When a motion base travels by truck, its cranks must be tied so that they can't swing, and each needs something to hook a 25 mm strap over, pulled by hand to about 2 kN. It stands on the outer face of a steel arm, 60 mm wide and 50 thick, 160 mm from the arm's pivot; a rod's joint sits 55 mm further out and in use sweeps past about 45 mm above that face. Indoor air and the odd wet journey are all it sees, and 120 are needed a year.

A strap needs a smooth post a little longer than its own width. The peg stands out 28 mm at a diameter of 25, which takes a 25 mm strap and stays well below the passing rod.

It is turned from C45 in one piece and zinc plated. A 20 mm shank, 24 long and 0.06 mm over its hole, is pressed into the arm until the shoulder lies on the face. That needs no thread or screw that could shake loose on the road.

With the strap at the very tip, 2 kN bends the shank with 56 N m. On 20 mm that is about 70 MPa.

The part in CadQuery (millimetres):

```python
"""Lashing peg."""

import cadquery as cq

EDGE = 0.5  # lead-in on shafts and bores
TIGHT = 0.06  # a press fit's shaft is this much over its hole
PEG_D = 25
PEG_L = 28
PEG_SEAT_D = 20
PEG_SEAT_L = 24

seat = (
    cq.Workplane("XY")
    .circle((PEG_SEAT_D + TIGHT) / 2)
    .extrude(-PEG_SEAT_L)
    .faces("<Z")
    .edges()
    .chamfer(EDGE)
)

peg = (
    cq.Workplane("XY")
    .circle(PEG_D / 2)
    .extrude(PEG_L)
    .faces("<Z or >Z")
    .edges()
    .chamfer(EDGE)
    .union(seat)
)

result = peg
```
